When a robot's wrist stands straight, a mark on its swinging part must point at a fixed pointer, so that a fitter can find zero by eye. This small piece bears the mark.
- It sits in a milled slot, 12.05 wide and 3 deep, whose length runs along the direction of swing, 53 mm from the pivot.
- Two M3 threads in the slot's floor, 20 apart along it, 4.8 deep.
- A fixed cheek passes 5 mm above the slot's floor as the wrist swings. Nothing may touch it, screw heads included.
- The mark runs toward the pivot and must stay legible under grease and wiping.
- It should allow a slight shift along the slot when first set.
- One per robot, 1,500 a year.

There are 5 mm from the slot's floor to the passing cheek. A 4 mm plate stands 1 mm proud of its slot, easy to see, and clears the cheek by 1 mm.

The screw heads have to stay below that face too. They lie in counterbores 6.5 wide and 2 deep, where a low M3 button head disappears, with 2 mm of metal under it.

I mill it from 6061 flat bar, 32 × 12. The slot guides it closely in width. The 3.4 mm holes leave 0.2 mm each way along the slot, which at 53 mm from the pivot is about 0.2° for setting the mark.

The mark itself is a V-groove, 0.5 deep, across the full width. Cut into the metal, it can't be wiped off as print could.

CAD program (CadQuery, mm):

```python
"""Index plate."""

import cadquery as cq

CLEAR = {3: 3.4, 4: 4.5, 5: 5.5, 6: 6.6, 8: 9, 10: 11, 12: 13.5, 16: 17.5, 20: 22}

INDEX_PLATE, INDEX_PITCH = (32, 12, 4), 20

# heads and screws
plate = (
    cq.Workplane("XY")
    .box(*INDEX_PLATE, centered=(True, True, False))
    .faces(">Z")
    .workplane()
    .rarray(INDEX_PITCH, 1, 2, 1)
    .cboreHole(CLEAR[3], 6.5, 2)
)

# a right-angled groove across the top
mark = (
    cq.Workplane("XZ", origin=(0, 0, INDEX_PLATE[2]))
    .polyline([(0, -0.5), (1.5, 1), (-1.5, 1)])
    .close()
    .extrude(14 / 2, both=True)
)

result = plate.cut(mark)
```
